- The body of a small servo motor: holds the stator, joins both ends and sheds heat. Datum: its front end; length 82 mm. Left, right and angles are as seen from behind; angles run anticlockwise from the right.
- Stator: steel, 54.08 mm across, from 18 to 67 mm, put in from the front. It must stay tight up to 125 °C and against 3.9 N m; a 2 mm pin at 63 mm on top clocks it.
- Front and rear parts: 53.96 mm spigots, 6.8 and 4 mm long, each with a 1 mm O-ring.
- M3 screws on a 63 mm circle: four in front at 58° and every 90°; eight behind, at 32° and 58°.
- M5 mounting bolts pass outside the corners, 24.75 mm from both centre planes, with 8.5 mm heads.
- On top: a cable cap with M2.5 screws at 67.5 mm, 8 mm each side; a 6 mm wire hole and an M4 earth screw at 74.8 mm, 5.2 mm left and 4.9 mm right.
- Envelope: 60 mm square. 10,000 a year.

The section is the same from end to end, so the housing is extruded in 6063-T6, sawn, bored and tapped. Aluminium carries heat well and keeps the motor light.

The outline is a 60 mm square with a channel of 4.75 mm radius along each corner, centred on the mounting bolts. Heads and driver have 0.5 mm all round.

The front bore is 54 mm, 0.08 mm under the stator. The housing is heated and the stator dropped in. At 125 °C aluminium gains about 0.065 mm on steel, so the fit still grips. Cold, the 3 mm wall on the flats carries about 100 MPa.

At 67 mm the bore steps in by 0.9 mm and stops the stator. This land is left as extruded. The rear is bored to 54 mm for the other spigot, and both mouths have an O-ring recess with a wide lead-in.

The M3 threads sit beside the channels, where the section is thick. The earth screw gets a spot face, 7.6 mm wide, that cuts through the black finish to bare metal.

The model, in build123d:

```python
"""Housing 60. Its front end lies at z = 11; z runs to the rear, y points up, and x points right as seen from behind."""

import math
from collections import namedtuple
from functools import cache
from build123d import *

Bearing = namedtuple("Bearing", "name bore outer width grams")
Seal = namedtuple("Seal", "shaft outer width case grams")
Circlip = namedtuple("Circlip", "shaft thick groove slot band lug")  # DIN 471
Pin = namedtuple("Pin", "d length r", defaults=[0])  # ISO 8752; r: a dowel's distance from the axis
Wave = namedtuple("Wave", "outer inner thick high free newtons")
Key = namedtuple("Key", "width high length seat back angle")  # DIN 6885; back: from the shaft's end; angle: as the rotor stands
Socket = namedtuple("Socket", "name flange thick pitch screw shell high barrel deep pin pin_pitch grams")  # MIL-DTL-5015 box mount
Hood = namedtuple("Hood", "at high foot top front rear wall corner")  # foot, top: half widths; front, rear: the foot's ends from the socket's axis
Lug = namedtuple("Lug", "name ring thick reach barrel high")
Holes = namedtuple("Holes", "kind points along d depth")  # kind: drill, flat, sink, tap (blind) or tap through
PITCH = {2: 0.4, 2.5: 0.45, 3: 0.5, 4: 0.7, 5: 0.8, 6: 1, 8: 1.25, 16: 2}
REAR, FRONT, DOWN = (0, 0, 1), (0, 0, -1), (0, -1, 0)
STOCK, GRAVITY_STOCK = 0.5, 1.2  # on machined faces of pressure and gravity die castings
NIP = 0.2  # the front bearing stands this far out of its hub, so that the retainer clamps it
GASKET_FITTED = 0.8
SHIM = 0.2  # steel, between a wave washer and the aluminium
SLOTS = 12
SHEET, LINER = 0.5, 0.18
CUFF = 2.5  # a liner stands this far out of the stack, and its lips this far up the coils: the creepage from wire to iron
SLOT_TURN = math.pi / SLOTS  # from a tooth's middle to a slot's
LAND = 0.9  # the extruded bore stands this far in behind the stator, and stops it
EARTH_SCREW, EARTH_SPOT = 4, 0.2  # the lug lies on a bare spot face of this depth
BOX_LUG, CAP_LUG = Lug("Earth lug M4", 8, 0.8, 6.4, 4.2, 6), Lug("Narrow earth lug M4", 7.2, 0.8, 5.4, 2.4, 4.5)
BOSS_RECESS = 3
COVER_LONG = 46
CAP_SCREW_X = 8
CAP_BAY = 7.3
CAP_WIRE_X = -5.2
CAP_EARTH_X = 4.9
CAP_WIRE_HOLE = 6
SOCKET_32 = Socket("MS3102A-32-17P, 4 pins, 500 V 80 A", 57.2, 4, 44.45, 4, 50.8, 21.5, 47.6, 10, 5.7, 17, 110)
SOCKET_20 = Socket("MS3102A-20-4P, 4 pins, 500 V 23 A", 38.1, 3, 29.4, 3, 31.75, 16.5, 28.6, 8, 2.4, 9, 36)
EYE_THREAD = 8
EYE_SHANK = 13


class Frame:
    """A frame's sizes, and what follows from them. Names that end in _at or _end are z values.

    
    plate, neck: the flange's thickness at its corners, and where the housing begins
    ear, ear_edge, channel: half a flat's width, the radius at its edges, and the radius in the corner channel
    dish: the seal carrier's face as (radius, z); centre: thread and depth in the shaft's end
    retainer: bore, outside and thickness; windows: pitch radius and diameter; tongue: width and depth
    stator_grip, core_grip, ring_grip: interference on the diameter; the stator's is 1.2 per mille or more, which lasts to a housing at 125 C
    lane: what two coils leave free down their slot for the winding needle; edge: the radius that the wire is pulled round
    turns, strand: a coil's turns and its bare wire; parallel: a phase's four coils lie in parallel, else in series
    gap_r, shoe, root: radii of the stator's bore, the slots' tops and their floors; mouth: a slot's opening
    collar, seat, rear_shoulder: the shaft's diameters before, under and behind the rotor's sheets
    rated, peak: N m; radial: the load across the shaft, N."""

    box = cap_at = None
    parallel = False
    eyes = side_grooves = top_grooves = ()
    boss_d, boss_high = 80, 3  # the rear shield's pilot for the cover

    def __init__(self):
        self.half, self.bore_r = self.side / 2, self.stator_d / 2
        self.carrier_r = self.pilot / 2 - 1.5
        self.lip_r = self.retainer[0] / 2
        self.flange_stock = GRAVITY_STOCK if self.box else STOCK
        self.hub_end = self.bearing_at + self.front.width
        self.hub_face = self.hub_end - NIP
        self.stack_end = self.stack_at + self.stack
        self.pin_at = self.stack_end - 4  # its tip clocks and keys the stator, in a notch that runs the whole stack
        self.insulator = CUFF + self.edge
        self.sheets = round(self.stack / SHEET)
        self.magnet_r = self.gap_r - self.air_gap
        self.core_r = self.magnet_r - self.magnet
        self.boss_z = self.shield_end + self.boss_high
        self.seat_floor = self.boss_z - BOSS_RECESS - self.wall
        self.rear_at = self.seat_floor - SHIM - self.wave.high - self.rear.width
        self.cover_bore_r = self.boss_d / 2
        self.cover_at = self.shield_end + (GASKET_FITTED if self.box else 0)
        self.end = self.cover_at + COVER_LONG if self.box else self.end
        self.lug = BOX_LUG if self.box else CAP_LUG
        self.earth_point = (self.socket.pin_pitch / 2, self.half, self.earth_at) if self.box else (CAP_EARTH_X, self.half, self.cap_at + CAP_BAY)

    def beside(self, x, gap):
        """At this distance along a tooth, how far it is from its middle to a gap down the middle of the slot."""
        return x * math.tan(SLOT_TURN) - gap / 2 / math.cos(SLOT_TURN)

    def build(self, x):
        """A coil's thickness at this distance along its tooth."""
        return self.beside(x, self.lane) - self.tooth / 2 - LINER

    def head_z(self, x):
        """The coils' rear faces."""
        return self.stack_end + self.insulator + self.build(x)

    def screw_points(self, z, turn=1):
        """The frame's four screws, one beside each corner; turn = -1 gives the other side of each corner."""
        return circle_of(self.screw_circle / 2, [turn * self.screw_angle + 90 * k for k in range(4)], z)


class Frame180(Frame):
    stands_at, yaw = (0, 0), 0
    side, corner, plate, neck = 180, 18, 20, 20
    pilot, pilot_high, bolt_circle, bolt_hole = 114.3, 3.2, 200, 13.5  # the standard 180 mm servo flange
    screw, screw_circle, screw_angle, screw_pocket, screw_long, rear_screw_long = 8, 186, 33.5, 15, 25, 20
    ear, ear_edge, channel = 59, 4, 13
    groove_w, side_grooves = 5, ((-48.5, 12), (-38.5, 9), (-28.5, 6), (-18.5, 3.5), (18.5, 3.5), (28.5, 6), (38.5, 7))  # height, depth
    housing_end, shield_end = 222, 228
    shaft_d, shaft_out, shoulder, centre = 42, 110, 5, (16, 32)
    key = Key(12, 8, 90, 5, 5, 325)
    dish = ((36, -3.2), (38, -1.2), (45, -1.2), (46, -2.2), (49.5, -2.2), (50, -3.2))
    seal, seal_at = Seal(45, 65, 8, "red-brown", 30), -2.7
    box, socket, box_screw_long = Hood(191.5, 34.2, 32, 29, 41.5, 29.5, 3, 3), SOCKET_32, 45
    eyes = ((49, 97), (-49, 117))
    front, rear = Bearing("6209", 45, 85, 19, 410), Bearing("6206", 30, 62, 16, 200)
    bearing_at, carrier_back, wall, spigot, cord, ribs, rib_w = 10, 2, 5, 6, 2, 8, 4
    clip, wave = Circlip(45, 1.75, 42.5, 1.85, 4.7, 6.7), Wave(61.6, 52.3, 0.7, 2.8, 5.5, 120)
    retainer, retainer_r, retainer_screw, retainer_long, retainer_angles = (78, 130, 6.35), 56, 5, 16, (0, 90, 180, 270)
    dowel, dowel_angles = Pin(3, 12, 47), (45, 225)
    stator_d, gap_r, stack_at, stack, tooth, shoe, root, mouth = 166, 50, 58, 110, 13, 53, 73, 3.7
    lane, edge, guard, wire = 3.4, 1.5, 2.5, 3.4
    air_gap, band, magnet, ring, windows = 1, 0.4, 5, 4, (34, 10)
    collar, seat, rear_shoulder, tongue = 54, 48, 38, (8, 2.5)
    wire_hole, earth_at = (197, 22), 174
    stator_grip, pin, core_grip, ring_grip = 0.2, Pin(4, 8), 0.05, 0.09
    turns, strand, parallel, grade, coil_grams, magnet_grams = 98, 1.06, True, "N38SH", 222, 50
    rated, peak, rpm, amps, radial, kg = 27, 67, 1500, 16, 1600, 25.5


class Frame130(Frame):
    stands_at, yaw = (204.5, 101), -2.4
    side, corner, plate, neck = 130, 14, 12, 20
    pilot, pilot_high, bolt_circle, bolt_hole = 110, 5, 145, 9  # the standard 130 mm servo flange
    screw, screw_circle, screw_angle, screw_pocket, screw_long, rear_screw_long = 6, 136, 33.5, 11.5, 25, 20
    ear, ear_edge, channel = 43.5, 4, 9
    groove_w, side_grooves = 3, ((-33.5, 6), (-28, 5), (-22.5, 4), (22.5, 4), (28, 5), (33.5, 3))  # height, depth
    top_grooves = ((-33.5, 2.5), (-28, 2.5), (28, 2.5), (33.5, 2.5))
    housing_end, shield_end = 115, 123
    shaft_d, shaft_out, shoulder, centre = 22, 55, 7, (6, 22)
    key = Key(6, 6, 40, 3.5, 0, 340)
    dish = ((27, -5), (28, -4.2), (31, -4.2), (32, -3.4), (39, -3.4), (39.5, -4.2), (48.5, -4.2), (49, -5))
    seal, seal_at = Seal(25, 47, 7, "steel", 22), -5
    box, socket, box_screw_long = Hood(90.5, 24.5, 19.7, 19.2, 20.5, 20.5, 2.2, 2.5), SOCKET_20, 35
    front, rear = Bearing("6305", 25, 62, 17, 230), Bearing("6204", 20, 47, 14, 106)
    bearing_at, carrier_back, wall, spigot, cord, ribs, rib_w = 8, 0, 4, 5, 1.5, 8, 3.5
    clip, wave = Circlip(25, 1.2, 23.9, 1.3, 3, 4.4), Wave(46.6, 39.2, 0.6, 2.2, 3.9, 90)
    retainer, retainer_r, retainer_screw, retainer_long, retainer_angles = (56, 100, 4.76), 43, 4, 12, (0, 90, 180, 270)
    dowel, dowel_angles = Pin(3, 12, 34.3), (45, 225)
    stator_d, gap_r, stack_at, stack, tooth, shoe, root, mouth = 120, 38, 43.5, 45, 9.6, 40.2, 52.6, 3.2
    lane, edge, guard, wire = 2.9, 1, 2, 2.2
    air_gap, band, magnet, ring, windows = 0.8, 0.3, 4, 3, (23, 9)
    collar, seat, rear_shoulder, tongue = 34, 28, 26, (6, 2)
    wire_hole, earth_at = (101, 9), 91.5
    stator_grip, pin, core_grip, ring_grip = 0.15, Pin(3, 6), 0.03, 0.06
    turns, strand, grade, coil_grams, magnet_grams = 49, 1, "N38SH", 49, 12.5
    rated, peak, rpm, amps, radial, kg = 6, 18, 2500, 6, 490, 7.4


class Frame80(Frame):
    stands_at, yaw = (355.5, -65), -5.5
    side, corner, plate, neck = 80, 6, 8, 12
    pilot, pilot_high, bolt_circle, bolt_hole = 70, 3, 90, 6  # the standard 80 mm servo flange
    screw, screw_circle, screw_angle, screw_pocket, screw_long, rear_screw_long = 4, 83.5, 58, 8, 16, 12
    ear, ear_edge, channel = 26, 2, 6.5
    housing_end, shield_end, end, cap_at, cover_screw_long = 108, 113, 140, 88.5, 30
    shaft_d, shaft_out, shoulder, centre = 19, 35, 5, None
    key = Key(6, 6, 25, 3.5, 0, 130)
    dish = ((16, -0.6), (16.6, 0), (24, 0), (25.2, -0.6), (30.8, -0.6), (32, -3))
    seal, seal_at = Seal(20, 28, 4, "red-brown", 2.5), -0.6
    front, rear = Bearing("6204", 20, 47, 14, 106), Bearing("6202", 15, 35, 11, 45)
    bearing_at, carrier_back, wall, spigot, cord, ribs, rib_w = 7, 2, 3, 4, 1, 6, 5
    clip, wave = Circlip(20, 1.2, 19, 1.3, 2.6, 4), Wave(34.6, 29, 0.4, 1.7, 3.8, 60)
    retainer, retainer_r, retainer_screw, retainer_long, retainer_angles = (42, 63, 2.66), 28, 2.5, 25, (90, 210, 330)
    dowel, dowel_angles, boss_d = Pin(2, 6, 27), (30, 150), 71
    stator_d, gap_r, stack_at, stack, tooth, shoe, root, mouth = 74, 22, 35, 51, 5.6, 23.4, 32.6, 2.2
    lane, edge, guard, wire = 1.9, 0.7, 1.5, 1.4
    air_gap, band, magnet, ring, windows = 0.6, 0.2, 3, 2.5, None
    collar, seat, rear_shoulder, tongue = 26, 21, 19, (4, 1.5)
    stator_grip, pin, core_grip, ring_grip = 0.09, Pin(2, 4), 0.025, 0.045
    turns, strand, grade, coil_grams, magnet_grams = 55, 0.65, "N45SH", 22.5, 6
    rated, peak, rpm, amps, radial, kg = 2.39, 7.1, 3000, 3, 390, 3.0


class Frame60(Frame):
    stands_at, yaw = (151.5, -150.5), -5.1
    side, corner, plate, neck = 60, 4, 7.5, 11
    pilot, pilot_high, bolt_circle, bolt_hole = 50, 3, 70, 5.5  # the standard 60 mm servo flange
    screw, screw_circle, screw_angle, screw_pocket, screw_long, rear_screw_long = 3, 63, 58, 6.4, 14, 10
    ear, ear_edge, channel = 20, 1.5, 4.75
    housing_end, shield_end, end, cap_at, cover_screw_long = 93, 97, 129, 78.5, 35
    shaft_d, shaft_out, shoulder, centre = 14, 30, 5, (5, 12)
    key = Key(5, 5, 20, 3, 2, 220)
    dish = ((16.4, -1), (17.6, 0), (22.4, 0), (22.7, -3))
    seal, seal_at = Seal(15, 24, 5, "black", 2.5), -1
    front, rear = Bearing("6202", 15, 35, 11, 45), Bearing("6001", 12, 28, 8, 22)
    bearing_at, carrier_back, wall, spigot, cord, ribs, rib_w = 7, 2, 2.5, 4, 1, 6, 5.4
    clip, wave = Circlip(15, 1, 14.3, 1.1, 2.2, 3.6), Wave(27.6, 23, 0.3, 1.4, 3.4, 40)
    retainer, retainer_r, retainer_screw, retainer_long, retainer_angles = (31, 47, 2.28), 20.3, 2, 20, (90, 210, 330)
    dowel, dowel_angles, boss_d, boss_high = Pin(2, 6, 20.3), (30, 150), 52, 4
    stator_d, gap_r, stack_at, stack, tooth, shoe, root, mouth = 54, 15, 29, 49, 3.6, 16.2, 24.1, 1.9
    lane, edge, guard, wire = 1.6, 0.6, 1.1, 1.4
    air_gap, band, magnet, ring, windows = 0.5, 0.2, 2.5, 2, None
    collar, seat, rear_shoulder, tongue = 20, 17, 16, (4, 1.2)
    stator_grip, pin, core_grip, ring_grip = 0.08, Pin(2, 4), 0.02, 0.04
    turns, strand, grade, coil_grams, magnet_grams = 50, 0.53, "N45SH", 12.5, 3.2
    rated, peak, rpm, amps, radial, kg = 1.27, 3.9, 3000, 2.8, 245, 1.6


def polar(r, angle):
    return r * math.cos(math.radians(angle)), r * math.sin(math.radians(angle))


def circle_of(r, angles, z):
    return [(*polar(r, angle), z) for angle in angles]


F180, F130, F80, F60 = FRAMES = Frame180(), Frame130(), Frame80(), Frame60()


def half_section(points):
    """A closed (radius, z) outline, to revolve about z."""
    with BuildSketch(Plane.XZ) as section:
        Polygon(*points, align=None)
    return section.sketch


def core_drill(thread):
    return round(thread - PITCH[thread] + 0.001, 1 if thread > 3 else 2)


def drilled_depth(holes):
    """How deep the drill's full diameter goes."""
    return holes.depth + 2 * PITCH[holes.d] if holes.kind == "tap" else holes.depth


def drilled(*groups):
    """The rooms that drills, countersinks and taps leave. Threads are plain."""
    rooms = []
    for holes in groups:
        r, deep = holes.d / 2, drilled_depth(holes)
        outline = [(r, 0), (r, deep), (0, deep)]
        if holes.kind == "sink":
            outline = [(r, 0), (0, r)]
        elif holes.kind == "drill":
            outline[-1] = (0, deep + 0.6 * r)
        elif holes.kind == "tap":
            core = core_drill(holes.d) / 2
            outline = [(r, 0), (r, holes.depth), (core, holes.depth), (core, deep), (0, deep + 0.6 * core)]
        room = Solid.revolve(half_section([(0, -1), (r, -1), *outline]).face(), 360, Axis.Z)
        rooms += [Plane(point, z_dir=holes.along) * room for point in holes.points]
    return rooms


def body_outline(f):
    """Four flats, with a channel along each corner for the mounting bolts."""
    with BuildSketch() as outline:
        Rectangle(f.side, 2 * f.ear)
        Rectangle(2 * f.ear, f.side)
        reach = lambda v: max(abs(v.X), abs(v.Y))
        corners = outline.vertices()
        fillet([v for v in corners if reach(v) < f.ear + 0.1], f.channel)
        fillet([v for v in outline.vertices() if reach(v) > f.half - 0.1], f.ear_edge)
    return outline.sketch


def gland(r, cord, face, way):
    """An O-ring's recess at the mouth of a bore of radius r, as (radius, z). Its lead-in is wider than the free ring."""
    return [(r + a * cord, face + way * b * cord) for a, b in ((1.15, 0), (0.8, 0.5), (0.8, 1.4))] + [(r + 0.2, face + way * 1.4 * cord), (r, face + way * (1.4 * cord + 0.4))]


def housing_section(f):
    """The extruded profile."""
    with BuildSketch() as section:
        add(body_outline(f))
        for grooves, first in ((f.side_grooves, 0), (f.top_grooves, 90)):
            for across, depth in grooves:
                with PolarLocations(f.half, 2, first):
                    with Locations((0, across)):
                        RectangleRounded(2 * depth, f.groove_w, 1, mode=Mode.SUBTRACT)
        Circle(f.bore_r - LAND, mode=Mode.SUBTRACT)
    return section.sketch


def housing_cuts(f):
    """The bores for flange and stator, and for the shield, each with the recess for its O-ring."""
    def bore(face, way, stop):
        return [*gland(f.bore_r, f.cord, face, way), (f.bore_r, stop), (f.bore_r - LAND, stop)]
    return bore(f.neck, 1, f.stack_end), bore(f.housing_end, -1, f.housing_end - f.spigot - 0.3)


def socket_points(socket, y, z):
    return [(a * socket.pitch / 2, y, z + b * socket.pitch / 2) for a in (-1, 1) for b in (-1, 1)]


def housing_holes(f):
    """At the front, at the rear and on top."""
    wall = lambda x: f.half - math.sqrt((f.bore_r - LAND) ** 2 - x ** 2) + 0.2
    front = [Holes("tap", f.screw_points(f.neck), REAR, f.screw, f.screw_long + f.screw + 0.5 - f.neck + 2)]
    rear = [Holes("tap", f.screw_points(f.housing_end), FRONT, f.screw, f.rear_screw_long - (f.shield_end - f.housing_end - shield_sink(f)) + 2)]
    if f.box:
        s, (at, d) = f.socket, f.wire_hole
        top = [Holes("drill", [(0, f.half, at)], DOWN, d, wall(d / 2)), Holes("tap through", socket_points(s, f.half, f.box.at), DOWN, s.screw, wall(s.pitch / 2 + s.screw / 2))]
        if f.eyes:
            top.append(Holes("tap", [(x, f.half, z) for x, z in f.eyes], DOWN, EYE_THREAD, EYE_SHANK + 2))
    else:
        rear.append(Holes("tap", f.screw_points(f.housing_end, -1), FRONT, 3, 7.5))
        top = [Holes("drill", [(CAP_WIRE_X, f.half, f.cap_at + CAP_BAY)], DOWN, CAP_WIRE_HOLE, wall(CAP_WIRE_HOLE / 2 - CAP_WIRE_X)),
               Holes("tap through", [(-CAP_SCREW_X, f.half, f.cap_at), (CAP_SCREW_X, f.half, f.cap_at)], DOWN, 2.5, wall(CAP_SCREW_X + 1.25))]
    top += [Holes("tap through", [f.earth_point], DOWN, EARTH_SCREW, wall(f.earth_point[0] + EARTH_SCREW / 2)), Holes("flat", [f.earth_point], DOWN, round(f.lug.ring + 0.4, 1), EARTH_SPOT),
            Holes("drill", [(0, f.half, f.pin_at)], DOWN, f.pin.d, wall(f.pin.d / 2))]
    return front, rear, top


@cache
def make_housing(f):
    with BuildPart() as housing:
        with BuildSketch(Plane.XY.offset(f.neck)):
            add(housing_section(f))
        extrude(amount=f.housing_end - f.neck)
        for bore in housing_cuts(f):
            revolve(half_section([(0, bore[0][1]), *bore[:-1], (0, bore[-1][1])]), Axis.Z, mode=Mode.SUBTRACT)
        for holes in housing_holes(f):
            add(drilled(*holes), mode=Mode.SUBTRACT)
    return housing.part


def shield_sink(f):
    """How far the screws' heads are sunk into the shield."""
    return f.shield_end - f.housing_end - 5 if f.box else 0


result = make_housing(F60)
```
